- One of four upright posts on which a vehicle's sprung drive wheel slides. Eight per vehicle, 160 a year.
- Datum: its seat, a 44 mm spot face under a steel plate with an M20 thread right through it. The thread is 24.4 mm long at one wheel, with 12 mm free above it, and 37.1 mm at the other. Only the underside can be reached.
- The wheel's bush has two PTFE-lined sleeves of 32 mm bore, each set 1 mm inside its end. At rest it reaches from 30 to 136 mm below the seat.
- The post also ends the bush's travel, 14 mm up and 14 mm down.
- A spring of 48 mm inside diameter surrounds it.
- Side load: 1.6 kN, acting at the floor, 467 mm below the seat.
- Dust, constant small strokes.

Bending sizes the post. Below its collar it sees 1.6 kN x 451 mm = 0.72 kN m, which is about 227 MPa in a 31.9 mm shank. I turn it from 42CrMo4. The journal is induction-hardened to 54 HRC and ground, for 0.12 mm of play in the liners.

If the shank met the collar in a sharp corner, that would more than triple those 227 MPa just where the bending is greatest, and the post could crack there in time. So that corner has a radius of 1 mm, hardened together with the journal: it brings the peak down to about 2.4 x 227 = 540 MPa, and clears the sleeves, as they end 1 mm inside the bush.

The collar is 41 mm across, inside the spring, and 16 mm high, so the bush meets it after 14 mm. The post ends 150 mm below the seat. A washer on an M12 screw in that end stops the bush 14 mm down.

An M20 stud, 25 mm long, pulls the collar against the spot face. To keep that face shut under full side load it needs about 120 kN, or 570 MPa in its 16.4 mm relief, so it has to be tightened by torque: 500 N m, with thread-locking compound, gives about 140 kN at a friction of 0.12. With the twist of tightening, the relief then sees some 830 MPa. Ordinary 42CrMo4 bar of this size may yield at 650, so the post is quenched and tempered to class 10.9 (940 MPa) before its journal is hardened. Two flats, 36 mm across the collar, take the spanner.

The model, in CadQuery:

```python
"""Guide post."""

import cadquery as cq

PITCH = {3: 0.5, 4: 0.7, 5: 0.8, 6: 1, 8: 1.25, 10: 1.5, 12: 1.75, 16: 2, 20: 2.5, 24: 3}  # ISO 261 coarse
CORE = {3: 2.5, 4: 3.3, 5: 4.2, 6: 5, 8: 6.8, 10: 8.5, 12: 10.2, 16: 14, 20: 17.5, 24: 21}

DECK = 520
DECK_T = 15.88
PAD_T = 38.1
FRAME_TOP = DECK - DECK_T
PAD_LOW = FRAME_TOP - PAD_T
CARRIER_LOW = 345
BOUNCE = 14
BUSH_LIP = 14
GUIDE_D = 32
GUIDE_COLLAR, GUIDE_FLATS, GUIDE_STUD, GUIDE_RELIEF, GUIDE_R = (20.5, 16), 36, 25, (8.2, 4), GUIDE_D / 2 - 0.06  # collar and relief: radius, height
GUIDE_SEAT = (44, 1)
GUIDE_FILLET = 1  # radius under the collar, hardened with the journal; the sleeves end 1 inside the bush, and clear it
GUIDE_TOP = PAD_LOW + GUIDE_SEAT[1]
GUIDE_L = GUIDE_TOP - CARRIER_LOW + BUSH_LIP + BOUNCE
GUIDE_POST = [  # (r, z), with a lead-in chamfer of 1 at every square outside corner
    (0, -GUIDE_L),
    (GUIDE_R - 1, -GUIDE_L),
    (GUIDE_R, -GUIDE_L + 1),
    (GUIDE_R, -GUIDE_COLLAR[1]),
    (GUIDE_COLLAR[0] - 1, -GUIDE_COLLAR[1]),
    (GUIDE_COLLAR[0], -GUIDE_COLLAR[1] + 1),
    (GUIDE_COLLAR[0], -1),
    (GUIDE_COLLAR[0] - 1, 0),
    (GUIDE_RELIEF[0], 0),
    (GUIDE_RELIEF[0], GUIDE_RELIEF[1]),
    (10, GUIDE_RELIEF[1]),
    (10, GUIDE_STUD - 1),
    (9, GUIDE_STUD),
    (0, GUIDE_STUD),
]
GUIDE_TAP = (12, 22)  # diameter, depth of full thread

post = cq.Workplane("XZ").polyline(GUIDE_POST).close().revolve(360, (0, 0), (0, 1))

# where the shank meets the collar
post = (
    post.edges("%CIRCLE")
    .filter(lambda e: abs(e.radius() - GUIDE_R) < 1e-6 and abs(e.Center().z + GUIDE_COLLAR[1]) < 1e-3)
    .fillet(GUIDE_FILLET)
)

# spanner flats
flat_depth = 25 - GUIDE_FLATS / 2
flat_y = (25 + GUIDE_FLATS / 2) / 2
flats = (
    cq.Workplane("XY", origin=(0, 0, -GUIDE_COLLAR[1]))
    .pushPoints([(0, -flat_y), (0, flat_y)])
    .rect(50, flat_depth)
    .extrude(GUIDE_COLLAR[1])
)
post = post.cut(flats)

# blind tapped hole in the lower end, drilled two pitches past the thread
d, full = GUIDE_TAP
r = CORE[d] / 2
drilled = full + 2 * PITCH[d]
tap = (
    cq.Workplane("XZ", origin=(0, 0, -GUIDE_L))
    .polyline([(0, 0), (d / 2, 0), (d / 2, full), (r, full), (r, drilled), (0, drilled + 0.6 * r)])
    .close()
    .revolve(360, (0, 0), (0, 1))
)

result = post.cut(tap)
```
